A motorcycle's 4.5 kg battery lies under the seat, and this bracket carries it on the tail frame. Positions are (x right, y rearward, h up), in mm.

- Battery: 150 along y, 145 across, centred on (75, 127), on a 3 mm pad; play 5 at most.
- Bosses, screwed from above: M8 at (111, -16.4, 43.3), face rising 27° forward; M8 at (47, 215.5, 34); M6 at (141.5, 26.5, 5.5).
- Ledges for resting during fitting: (11, -11, 38), rising 20° forward; (13.5, 225, 32), rising 11° rearward; (-4.5, 191, 19.5).
- Strap over the battery at x = 66, 65 N at each end: 5 mm thick loop with a 24 mm opening in front, 12 x 3 mm steel hook behind.
- Harness rubs the left edge, y = 10 to 60.
- 220 N down, along or across without permanent set.
- Road spray; 450 g at most; 10,000 a year.

Seats for three bosses at different heights, a battery bay and two strap anchors can all be formed from one sheet, and 10,000 a year pays for press tools. I use 1.5 mm S355, zinc plated after forming. Sheet of 2 mm would take the 375 g piece to 500 g.

- The floor is a frame round a 69 x 126 mm window, which drains it. The front strap hook, 22 mm wide and 6 mm open, is folded from the window's metal.
- Upturned walls leave a bay of 152.5 x 148.5 mm and stiffen the edges.
- The rear tab holds both the M8 hole and a 14 x 5 mm slot for the strap's steel hook.
- A pocket 5.5 mm deep meets the M6 boss while the floor stays low.
- Holes of 10 and 7 mm leave 1 and 0.5 mm a side round the screws.
- The left edge is hemmed from y = 9 to 62.5, so the harness touches a round fold.
- Inside bend radii are 1.5 mm, except 0.5 mm in the hem.

CAD program (CadQuery, mm):

```python
"""Bracket, drawn upside down: x and y are the brief's, but z points down, so h = -z.

The floor's underside in use is z = 0, the hem's fold x = 0, the front flange's outer face y = 0.
Below, "top" and "under" are as drawn, "near" is the front and "far" the rear.
"""

import cadquery as cq
from math import copysign, radians, sqrt, tan

T = BEND_R = 1.5
WIDTH, DEPTH = 148, 204.5
MIDDLE = WIDTH / 2
NEAR, FAR, LEFT = BEND_R + T, DEPTH - BEND_R - T, 2  # where the bends begin
CORNER_R, NECK_R, SMALL_R, PUNCH_R = 6, 5, 3, 1.2
BATTERY_L, BATTERY_H, END_PLAY, SIDE_PLAY = 150, 145, 2.5, 3.5
BAY_X = (LEFT - BEND_R, LEFT - BEND_R + BATTERY_H + SIDE_PLAY)
RIGHT, APRON = BAY_X[1] - BEND_R, FAR - T - BATTERY_L - END_PLAY  # where its right and near walls begin to bend
LEFT_STOP_Y, LEFT_STOP_L, RIGHT_STOP_Y, RIGHT_STOP_L = 69, 22, 58, 12  # side stops under the plate's edges
STEP_X, STEP_Y, EDGE_Y = 16, 85.5, 6.5
SEAT_END, BULGE_X = 44, 149.5  # beyond the seat the right edge runs out to its stop
RELIEF, RELIEF_DEPTH, RELIEF_R = 4, 2, 1.9  # round-ended slots beside the bends
RIGHT_RELIEF_X = RIGHT - RELIEF_DEPTH
FAR_EDGE, FAR_EDGE_R = 197, 4  # the far edge stands back from its bends
WINDOW_W, WINDOW_Y, WINDOW_R, WINDOW_CHAMFER = 69, (APRON - RELIEF_DEPTH, 171.5), 12, 10.5
WINDOW_X = (MIDDLE - WINDOW_W / 2, MIDDLE + WINDOW_W / 2)
SLIT_AT, SLIT_L, SLIT_W = (47, 25), 62, 4.5
BEAD_R, BEAD_H, BEAD_ROOT_R = 5, 2, 2
CROSS_BEAD_L, SIDE_BEAD_L, SIDE_BEAD_OFF, SIDE_BEAD_Y = 100, 138, 46, 105
NEAR_BEAD_AT, FAR_BEAD_AT = (68.5, 15.5), (79, 187)
BEADS = [(NEAR_BEAD_AT, CROSS_BEAD_L, 0), (FAR_BEAD_AT, CROSS_BEAD_L, 0),
         *[((MIDDLE + side * SIDE_BEAD_OFF, SIDE_BEAD_Y), SIDE_BEAD_L, 90) for side in (-1, 1)]]
SEAT_X, SEAT_Y, SEAT_W, SEAT_DEPTH, SEAT_DRAFT = 129.5, 26.5, 26, 5.5, 35
SEAT_CORNER_R, SEAT_BLEND_R = 7.5, 2.5
SEAT_HOLE_X, SEAT_HOLE_D = 141.5, 7  # ISO 273 coarse for M6, under an ISO 7089 washer
FLANGE_X, FLANGE_L, WALL_L = 68.5, 11, 31
TAB_MIDDLE, TAB_W, TAB_L, TAB_BEND = 111, 20, 27.5, 63
TAB_X = (TAB_MIDDLE - TAB_W / 2, TAB_MIDDLE + TAB_W / 2)
TAB_HOLE_D = 10  # ISO 273 coarse for M8, under an ISO 7089 washer
FAR_X, NOTCH_X, NOTCH_TOP, SLOPE_X, SLOPE = 37, (77.5, 101.5), 10, 106, 23
FAR_END_L = WALL_L - (RIGHT_RELIEF_X - SLOPE_X) * tan(radians(SLOPE))  # the slope runs on to the right edge
FAR_WALL_L, FAR_TAB_L, FAR_HOLE_X = 29.5, 19, 47  # the flange turns out into a tab for an M8 screw
STRAP_SLOT_L, STRAP_SLOT_W = 14, 5  # in that tab, for the steel hook on the strap's far end
NEAR_LEG_X, NEAR_LEG_L, NEAR_LEG_BEND = (2, 19.5), 32, 83
NEAR_FOOT_L, NEAR_FOOT_BEND = 13, 63
FAR_LEG_X, FAR_LEG_BEND = (5, 22), 66
FAR_LEG_L, FAR_FOOT_L, FAR_FOOT_BEND = 30.5, 15, 55
SIDE_LEG_Y, SIDE_LEG_L, SIDE_FOOT_L = (184.5, FAR_EDGE), 15, 4
KNEE_DART, FOOT_DART, DART_R, DART_REACH = 1.5, 0.9, 0.5, 5
APRON_X, APRON_L = (WINDOW_X[0] + RELIEF, 94), 16  # the apron's right end
STRAP_X, HOOK_W, HOOK_L, HOOK_GAP, LIP_L, LIP_R = 66, 22, 30.5, 6, 5, 2
HOOK_X = (STRAP_X - HOOK_W / 2, STRAP_X + HOOK_W / 2)
HEM_Y, HEM_L, HEM_R, HEM_BEND = (9, 62.5), 9, 0.5, 183
HEM_X, HEM_RELIEF_X = HEM_R + T, 5.5
PLATE = [
    (NEAR_LEG_X[0], NEAR), (NEAR_LEG_X[1], NEAR),
    (NEAR_LEG_X[1], EDGE_Y, SMALL_R), (FLANGE_X, EDGE_Y, SMALL_R), (FLANGE_X, NEAR), (WIDTH, NEAR),
    (WIDTH, SEAT_END), (BULGE_X, RIGHT_STOP_Y - RELIEF, PUNCH_R),
    (RIGHT_RELIEF_X, RIGHT_STOP_Y - RELIEF, RELIEF_R), (RIGHT_RELIEF_X, RIGHT_STOP_Y, RELIEF_R),
    (RIGHT, RIGHT_STOP_Y), (RIGHT, FAR_EDGE), (RIGHT_RELIEF_X, FAR_EDGE, RELIEF_R), (RIGHT_RELIEF_X, FAR), (FAR_X, FAR),
    (FAR_X, FAR_EDGE, FAR_EDGE_R), (FAR_LEG_X[1], FAR_EDGE, FAR_EDGE_R), (FAR_LEG_X[1], FAR), (FAR_LEG_X[0], FAR),
    (FAR_LEG_X[0], FAR_EDGE, RELIEF_R), (LEFT, SIDE_LEG_Y[1]), (LEFT, SIDE_LEG_Y[0]),
    (STEP_X, SIDE_LEG_Y[0], CORNER_R), (STEP_X, STEP_Y, SMALL_R), (LEFT, STEP_Y), (LEFT, LEFT_STOP_Y),
    (HEM_RELIEF_X, LEFT_STOP_Y, SMALL_R), (HEM_RELIEF_X, HEM_Y[1], SMALL_R), (HEM_X, HEM_Y[1]), (HEM_X, HEM_Y[0]),
    (HEM_RELIEF_X, HEM_Y[0], PUNCH_R), (HEM_RELIEF_X, EDGE_Y, PUNCH_R), (NEAR_LEG_X[0], EDGE_Y, PUNCH_R)]
WINDOW = [
    (APRON_X[0], APRON), (APRON_X[1], APRON), (APRON_X[1], WINDOW_Y[0], RELIEF_R),
    (WINDOW_X[1] - WINDOW_CHAMFER, WINDOW_Y[0], SMALL_R), (WINDOW_X[1], WINDOW_Y[0] + WINDOW_CHAMFER, WINDOW_R),
    (WINDOW_X[1], WINDOW_Y[1], WINDOW_R), (WINDOW_X[0], WINDOW_Y[1], WINDOW_R),
    (WINDOW_X[0], WINDOW_Y[0], RELIEF_R), (APRON_X[0], WINDOW_Y[0], RELIEF_R)]
FAR_WALL = [
    (FAR_X, 0), (RIGHT_RELIEF_X, 0), (RIGHT_RELIEF_X, FAR_END_L, CORNER_R), (SLOPE_X, WALL_L, CORNER_R),
    (NOTCH_X[1], WALL_L, PUNCH_R), (NOTCH_X[1], NOTCH_TOP, CORNER_R),
    (NOTCH_X[0], NOTCH_TOP, CORNER_R), (NOTCH_X[0], FAR_WALL_L), (FAR_X, FAR_WALL_L)]


def tongue(span, length, r=0):
    return [(span[0], 0), (span[1], 0), (span[1], length, r), (span[0], length, r)]


def tee(span, length, stem, stem_length, r=0):
    """A flange that runs on into a narrower stem."""
    return [(span[0], 0), (span[1], 0), (span[1], length, CORNER_R), (stem[1], length, NECK_R),
            *tongue(stem, stem_length, r)[2:], (stem[0], length, NECK_R), (span[0], length, CORNER_R)]


def reach(corners):
    """How far a flat runs to its next bend, which lies between its two square corners."""
    return max(y for x, y, *r in corners if not any(r))


def root(x, y, along, outward):
    """The sheet's middle plane where a flap leaves the plate: x along the bend, y outward."""
    return cq.Plane((x, y, -T / 2), along, along.cross(outward))


class Fold:
    def __init__(self, angle, corners, darts=(), r=BEND_R):
        self.angle, self.corners, self.darts, self.r = angle, corners, darts, r


X, Y = cq.Vector(1, 0, 0), cq.Vector(0, 1, 0)
FLAPS = {
    "near leg": (root(0, NEAR, X, -Y), [
        Fold(-NEAR_LEG_BEND, tongue(NEAR_LEG_X, NEAR_LEG_L), [(sum(NEAR_LEG_X) / 2, KNEE_DART)]),
        Fold(NEAR_FOOT_BEND, tongue(NEAR_LEG_X, NEAR_FOOT_L, SMALL_R), [(sum(NEAR_LEG_X) / 2, FOOT_DART)])]),
    "bolt leg": (root(0, NEAR, X, -Y), [
        Fold(-90, tee((FLANGE_X, WIDTH), FLANGE_L, TAB_X, WALL_L)),
        Fold(TAB_BEND, tongue(TAB_X, TAB_L, TAB_W / 2), [(TAB_MIDDLE, FOOT_DART)])]),
    "far flange": (root(0, FAR, X, Y), [
        Fold(-90, FAR_WALL),
        Fold(90, tongue((FAR_X, NOTCH_X[0]), FAR_TAB_L, CORNER_R), [(STRAP_X, FOOT_DART)])]),  # a dart under the strap
    "far leg": (root(0, FAR, X, Y), [
        Fold(-FAR_LEG_BEND, tongue(FAR_LEG_X, FAR_LEG_L)),
        Fold(FAR_FOOT_BEND, tongue(FAR_LEG_X, FAR_FOOT_L, SMALL_R))]),
    "side leg": (root(LEFT, 0, Y, -X), [
        Fold(-90, tongue(SIDE_LEG_Y, SIDE_LEG_L)),
        Fold(90, tongue(SIDE_LEG_Y, SIDE_FOOT_L, SMALL_R))]),
    "left stop": (root(LEFT, 0, Y, -X), [Fold(-90, tongue((LEFT_STOP_Y, STEP_Y), LEFT_STOP_L, CORNER_R))]),
    "right stop": (root(RIGHT, 0, Y, X), [Fold(-90, tongue((RIGHT_STOP_Y, FAR_EDGE), RIGHT_STOP_L, CORNER_R))]),
    "hook": (root(0, APRON, X, Y), [
        Fold(-90, tee(APRON_X, APRON_L, HOOK_X, HOOK_L)),
        Fold(-90, tongue(HOOK_X, HOOK_GAP - 2 * BEND_R)),
        Fold(-90, tongue(HOOK_X, LIP_L, LIP_R))]),
    "hem": (root(HEM_X, 0, Y, -X), [Fold(HEM_BEND, tongue(HEM_Y, HEM_L, CORNER_R), r=HEM_R)]),
}


def outline(corners):
    points = [corner[:2] for corner in corners]
    sketch = cq.Sketch().polygon([*points, points[0]])
    for x, y, *r in corners:
        if any(r):
            sketch = sketch.reset().vertices(cq.NearestToPointSelector((x, y, 0))).fillet(*r)
    return sketch.reset()


def bends(start, folds):
    """Each fold, the side that it turns to, and the middle plane at its bend's start, crest and end."""
    top = start.zDir.z
    for fold in folds:
        side = copysign(1, fold.angle * top)
        rise = side * (fold.r + T / 2)
        crest, end = (
            cq.Plane(start.location
                     * cq.Location((0, 0, rise), (1, 0, 0), share * fold.angle * top)
                     * cq.Location((0, 0, -rise)))
            for share in (0.5, 1))
        yield fold, side, start, crest, end
        start = cq.Plane(end.location * cq.Location((0, reach(fold.corners), 0)))


def on_tab(name, along, out):
    """A place on the last flat of a flap."""
    return cq.Plane(list(bends(*FLAPS[name]))[-1][-1].location * cq.Location((along, out, 0)))


TAB_HOLE = on_tab("bolt leg", TAB_MIDDLE, TAB_L - TAB_W / 2)
FAR_HOLE = on_tab("far flange", FAR_HOLE_X, FAR_TAB_L / 2)
STRAP_SLOT = on_tab("far flange", STRAP_X, FAR_TAB_L / 2)


def flap(plane, folds):
    part = cq.Workplane()
    for fold, side, start, _, end in bends(plane, folds):
        (first, _), (last, _) = fold.corners[:2]
        centre = side * (fold.r + T / 2)
        bend = (
            cq.Workplane(cq.Plane(start.origin, start.xDir, -start.yDir))
            .moveTo((first + last) / 2, 0)
            .rect(last - first, T)
            .revolve(abs(fold.angle), (0, centre), (side, centre))
        )
        flat = cq.Workplane(end).workplane(offset=-T / 2).placeSketch(outline(fold.corners)).extrude(T)
        part = part.add(bend) if not part.objects else part.union(bend)
        part = part.union(flat)
    return part


def vee(plane, depth, grow):
    """The round-nosed wedge that strikes a dart across a bend."""
    tip = depth - T / 2 - DART_R
    return (
        cq.Workplane(plane)
        .polyline([(tip, 0), (tip - DART_REACH, DART_REACH), (tip - DART_REACH, -DART_REACH)])
        .close()
        .offset2D(DART_R + grow)
        .extrude(DART_REACH, both=True)
    )


def darts():
    """For each dart: its ridge inside the bend and its dent outside."""
    for plane, folds in FLAPS.values():
        for fold, side, start, crest, end in bends(plane, folds):
            for along, depth in fold.darts:
                across = cq.Plane(crest.origin + crest.xDir * along, crest.zDir * side, crest.yDir)
                ridge = vee(across, depth, T)
                for face, height in ((start, T / 2), (crest, 0), (end, T / 2)):
                    inside = (
                        cq.Workplane(face)
                        .workplane(offset=side * height)
                        .rect(2 * WIDTH, 2 * WIDTH)
                        .extrude(side * WIDTH)
                    )
                    ridge = ridge.intersect(inside)
                yield ridge, vee(across, depth, 0)


def embossed(under):
    """A slab whose top has the beads and the seat: the plate's top face (under = 0) or its underside (T)."""
    slab = (
        cq.Workplane("XY", origin=(MIDDLE, DEPTH / 2, -under))
        .rect(2 * WIDTH, 2 * DEPTH)
        .extrude(under - WIDTH)
    )
    r = BEAD_R - under
    for at, length, direction in BEADS:
        plane = cq.Plane(cq.Location((*at, BEAD_H - BEAD_R), (0, 0, 1), direction))
        end, slant = length / 2, r * sqrt(0.5)
        bead = (
            cq.Workplane(plane)
            .moveTo(-end - r, 0)
            .threePointArc((-end - slant, slant), (-end, r))
            .lineTo(end, r)
            .threePointArc((end + slant, slant), (end + r, 0))
            .close()
            .revolve(360, (0, 0), (1, 0))
        )
        slab = slab.union(bead)
    top = slab.faces("|Z").faces(">Z").val()
    slab = slab.newObject(top.innerWires()).edges().fillet(BEAD_ROOT_R + under)

    grow = under * tan(radians(90 - SEAT_DRAFT) / 2)
    seat = (
        cq.Sketch()
        .rect(2 * (WIDTH - SEAT_X + grow), SEAT_W + 2 * grow)
        .vertices()
        .fillet(SEAT_CORNER_R + grow)
        .reset()
    )
    slab = slab.cut(
        cq.Workplane("XY", origin=(WIDTH, SEAT_Y, -under))
        .placeSketch(seat)
        .extrude(-SEAT_DEPTH, taper=SEAT_DRAFT)
    )
    slab = slab.faces("|Z").faces(">Z[-2]").edges().fillet(SEAT_BLEND_R + under)
    return (
        slab.faces("|Z").faces(">Z")
        .wires(cq.NearestToPointSelector((WIDTH, SEAT_Y, -under)))
        .edges()
        .fillet(SEAT_BLEND_R + T - under)
    )


def punch(sketch):
    """A prism that reaches through the whole embossed plate."""
    return cq.Workplane("XY", origin=(0, 0, -2 * SEAT_DEPTH)).placeSketch(sketch).extrude(4 * SEAT_DEPTH)


slit = cq.Sketch().push([SLIT_AT]).rect(SLIT_L, SLIT_W).reset().vertices().fillet(RELIEF_R).reset()
bracket = (
    embossed(0)
    .cut(embossed(T))
    .intersect(punch(outline(PLATE)))
    .cut(punch(outline(WINDOW)))
    .cut(punch(slit))
)
for plane, folds in FLAPS.values():
    bracket = bracket.union(flap(plane, folds))
for ridge, dent in darts():
    bracket = bracket.union(ridge).cut(dent)
bracket = bracket.cut(
    cq.Workplane("XY", origin=(SEAT_HOLE_X, SEAT_Y, -SEAT_DEPTH)).circle(SEAT_HOLE_D / 2).extrude(-2 * T)
)
for place in (TAB_HOLE, FAR_HOLE):
    bracket = bracket.cut(cq.Workplane(place).circle(TAB_HOLE_D / 2).extrude(T, both=True))
bracket = bracket.cut(
    cq.Workplane(STRAP_SLOT).slot2D(STRAP_SLOT_L, STRAP_SLOT_W).extrude(T / 2, both=True)
)

result = bracket
```
